Children should see a cat when they look at the front of this robot's ultrasonic rangefinder. The part sits on the rangefinder and turns with it at up to 500 degrees a second. Its datum is the point midway between two round transducers, 16 mm in diameter, 26 mm apart, standing 12 mm out of a 45 x 20 mm board. A crystal can, 10.2 x 3.7 mm and 3.5 mm high, sits 7.4 mm above the datum. Transducers vary by about 0.2 mm in size and place, and their mouths must stay open. Screw heads pass underneath, 33.5 mm below the datum. Apart from its own weight it carries nothing. One goes on each robot, 3,000 a year.

The transducers already look like eyes, so the face is a flat mask round them. Blue acrylic, 2.5 mm thick and laser cut, brings its own colour and lets me draw freely.

The eye holes are 16.6 mm, 0.3 mm clear a side, which takes up the variation in size and place. A slot of 10.8 × 4.3 mm clears the crystal. The thinnest web, 1.8 mm, lies between that slot and the eyes.

Between the eyes a plain land 9.4 mm wide is left for an adhesive pad, since the board offers no screw there. The ears rise 25.5 mm and the chin drops 28.9 mm, 4.6 mm above the screw heads.

Nose, mouth and whiskers are cut right through. The whisker slots, 2 mm wide, run out through the cheeks and stay 4 mm from the eye holes.

The model, in CadQuery:

```python
"""Cat face. Origin between the eyes."""

import cadquery as cq

ACRYLIC_T = 2.5
EYE_PITCH = 26
CAN_D = 16
CRYSTAL = (10.2, 3.7)
CRYSTAL_Z = 7.4
EAR_TIP, CHEEK, JOWL, JAW, CHIN = (15.2, 25.8), (25.2, 7), (27.4, -8.6), (20, -22.2), -28.9
JAW_BULGE, BROW_FOOT, BROW_R, EAR_TIP_R = (25, -16), (7.4, 13.1), 4, 0.4
EYE_PLAY = 0.3  # a side: takes cans of 16.2 that stand 0.2 off their pitch
WHISKERS, WHISKER_W, WHISKER_ANGLE = [(17.3, -13), (16, -18.9)], 2, 17
CAT_NOSE, CAT_LIP, CAT_MOUTH_W = (-12.3, 2.8, 1.8), ((0, -18.3), (4.2, -19.7), (8, -17.6)), 2


def left(point):
    return (-point[0], point[1])


def arc_slot(points, width):
    """A round-ended slot along the arc through three points."""
    arc = cq.Edge.makeThreePointArc(*[cq.Vector(x, y, 0) for x, y in points])
    center = arc.arcCenter()
    start, mid, end = [cq.Vector(x, y, 0) for x, y in points]
    outer, inner = [
        [p + (p - center).normalized() * d for p in (start, mid, end)] for d in (width / 2, -width / 2)
    ]
    return (
        cq.Workplane("XY")
        .moveTo(outer[0].x, outer[0].y)
        .threePointArc(outer[1], outer[2])
        .threePointArc(end + arc.tangentAt(1) * (width / 2), inner[2])
        .threePointArc(inner[1], inner[0])
        .threePointArc(start - arc.tangentAt(0) * (width / 2), outer[0])
        .close()
        .extrude(ACRYLIC_T)
    )


face = (
    cq.Workplane("XY")
    .moveTo(*BROW_FOOT)
    .lineTo(*EAR_TIP)
    .threePointArc(CHEEK, JOWL)
    .threePointArc(JAW_BULGE, JAW)
    .threePointArc((0, CHIN), left(JAW))
    .threePointArc(left(JAW_BULGE), left(JOWL))
    .threePointArc(left(CHEEK), left(EAR_TIP))
    .lineTo(*left(BROW_FOOT))
    .close()
    .extrude(ACRYLIC_T)
)
face = face.edges("|Z").filter(lambda e: abs(e.Center().y - BROW_FOOT[1]) < 0.01).fillet(BROW_R)
face = face.edges("|Z").edges(">Y").fillet(EAR_TIP_R)

eyes = cq.Workplane("XY").rarray(EYE_PITCH, 1, 2, 1).circle(CAN_D / 2 + EYE_PLAY).extrude(ACRYLIC_T)
crystal = (
    cq.Workplane("XY").center(0, CRYSTAL_Z).slot2D(CRYSTAL[0] + 0.6, CRYSTAL[1] + 0.6).extrude(ACRYLIC_T)
)
nose = cq.Workplane("XY").center(0, CAT_NOSE[0]).slot2D(2 * CAT_NOSE[1], 2 * CAT_NOSE[2]).extrude(ACRYLIC_T)
mouth = (
    cq.Workplane("XY")
    .center(0, (CAT_NOSE[0] + CAT_LIP[0][1]) / 2)
    .rect(CAT_MOUTH_W, CAT_NOSE[0] - CAT_LIP[0][1])
    .extrude(ACRYLIC_T)
)
face = face.cut(eyes).cut(crystal).cut(nose).cut(mouth)

for s in (-1, 1):
    face = face.cut(arc_slot([(s * x, y) for x, y in CAT_LIP], CAT_MOUTH_W))
    for x, y in WHISKERS:
        whisker = (
            cq.Workplane("XY", origin=(s * x, y, 0))
            .transformed(rotate=(0, 0, 90 - s * (90 - WHISKER_ANGLE)))
            .center(7, 0)
            .slot2D(14 + WHISKER_W, WHISKER_W)
            .extrude(ACRYLIC_T)
        )
        face = face.cut(whisker)

result = face
```
